The walls of a hot plate's tray are too hot to touch. Fingers must be kept off them while air still rises along them.

From the tray's centre and its rim:
- Tray: 270 square, 46 deep, standing over a base 320 wide.
- Ten M4 screws, 23 below the rim: at ±112 on front and rear, at −112, 0 and 112 on each side. Spacers of 8 mm diameter keep the distance and are welded to this part.
- Two lid brackets rise beside the tray, 136 to 140 from the centre and up to 140.5 behind it, and pass back over this part 4.5 below the rim. Behind it they hang lower, from 150.4 behind the centre.
- An earth lead is screwed to the rear face with M4, 35 to the right of centre; the inside can't be reached.
- From above, a 12 mm test finger must not get in.
- Quantity: 300 a year.

A band with an inward rim at the top covers the tray and leaves a chimney behind it. It is laser cut from 1 mm stainless 304. A lip is folded in at the foot of each of the four faces, and the faces are folded down from the rim. Uprights of the same sheet are welded on the rim.

The brackets fix the outside: 300 square stays 0.4 mm in front of their rear ends. That leaves 14 mm of air along the tray. The rim is 8 wide, so its opening of 284 passes the brackets with 2 mm to spare at the sides and 1.5 mm behind, and leaves a 7 mm gap round the tray, too narrow for the finger.

The band's rim lies 6 mm below the tray's rim, 1.5 mm under the brackets. The faces are 40 high with the screws 17 below the top of the band's rim, and end level with the tray's underside, so air enters from below. Screw holes are 5 mm, to take up errors across the folds. One 5.4 mm hole behind takes a clinch nut for the earth lead. The corners stay open by about 2 mm, and the lips are mitred to suit.

Faces of 34 mm without a lip would leave the lowest 6 mm of the walls bare, and from below the 14 mm gap would let a 12 mm finger in. Hence the 40 mm, and the lip 8 mm wide at their foot, which leaves 7 mm for the air. The rim alone would leave the top 6 mm bare too, and the brackets keep it from rising over that strip, so the uprights, 6 mm high, stand along the edge of its opening. They end level with the tray's rim and keep the 7 mm gap, too narrow for the finger. Behind, the upright runs only from −115 to 115, as the lid's hinge pins reach in to 117.5 from the centre; beyond it the hinges leave no more than 6 mm open above the rim.

The model, in OpenSCAD:

```openscad
/* Guard, drawn upside down: z = 0 is the top of its rim, and its rear face is at -y. */

$fn = 96;

THIN = 1;  // sheet
GUARD = 300;
GUARD_H = 40;
GUARD_RIM = 8;
GUARD_LIP = 8;  // at the foot of the faces
UPRIGHT_H = 6;
UPRIGHT_REAR = 230;  // stops short of the lid's hinge pins
GUARD_FACE = 295;
GUARD_SCREWS = 224;
SCREW_H = 17;  // from the top of the rim
STRAP_X = 35;
WIDE = 5;
CLINCH = 5.4;  // shank
CORNER = 2;
MITRE = 2;  // gap between the lips
eps = 0.01;

// Section of a wall on the +x side, with its bends, its lip and a strip of the floor.
module section(t) {
    centre = GUARD / 2 - 2 * t;
    polygon([
        [centre - t, 0],
        for (a = [-90 : 3.75 : 0]) [centre + 2 * t * cos(a), 2 * t + 2 * t * sin(a)],
        for (a = [0 : 3.75 : 90]) [centre + 2 * t * cos(a), GUARD_H - 2 * t + 2 * t * sin(a)],
        [GUARD / 2 - GUARD_LIP, GUARD_H],
        [GUARD / 2 - GUARD_LIP, GUARD_H - t],
        for (a = [90 : -3.75 : 0]) [centre + t * cos(a), GUARD_H - 2 * t + t * sin(a)],
        for (a = [0 : -3.75 : -90]) [centre + t * cos(a), 2 * t + t * sin(a)],
        [centre - t, t]
    ]);
}

module wall(t) {
    rotate([90, 0, 0]) linear_extrude(GUARD_FACE, center = true) section(t);
}

// A floor with four walls bent up, and their lips bent in, at a radius of t.
module folded(t) {
    translate([-GUARD / 2 + 2 * t, -GUARD / 2 + 2 * t, 0])
        cube([GUARD - 4 * t, GUARD - 4 * t, t]);
    for (turn = [0 : 90 : 270]) rotate(turn) wall(t);
}

// Strips welded on the rim, along the edge of its opening.
module uprights() {
    opening = GUARD - 2 * GUARD_RIM;
    middle = (opening + THIN) / 2;
    translate([0, 0, -UPRIGHT_H])
        linear_extrude(UPRIGHT_H + eps) {
            for (side = [-1, 1])
                translate([side * middle, 0]) square([THIN, opening], center = true);
            translate([0, middle]) square([opening + 2 * THIN, THIN], center = true);
            translate([0, -middle]) square([UPRIGHT_REAR, THIN], center = true);
        }
}

// Holes through the front wall, at +y, or through the wall so many degrees round.
module punches(along, d, turn = 0) {
    rotate(turn)
        for (x = along)
            translate([x, GUARD / 2 - THIN / 2, SCREW_H])
                rotate([90, 0, 0]) cylinder(h = 4 * THIN, d = d, center = true);
}

difference() {
    union() {
        folded(THIN);
        uprights();
    }

    translate([0, 0, -eps])
        linear_extrude(THIN + 2 * eps)
            offset(r = CORNER)
                square(GUARD - 2 * GUARD_RIM - 2 * CORNER, center = true);

    for (turn = [0, 180])
        punches([-GUARD_SCREWS / 2, GUARD_SCREWS / 2], WIDE, turn);
    for (turn = [90, 270])
        punches([-GUARD_SCREWS / 2, 0, GUARD_SCREWS / 2], WIDE, turn);
    punches([-STRAP_X], CLINCH, 180);

    // Mitres between the lips
    for (turn = [45 : 90 : 315])
        rotate(turn)
            translate([GUARD / 2, -MITRE / 2, GUARD_H / 2])
                cube([GUARD / 2, MITRE, GUARD_H]);
}
```
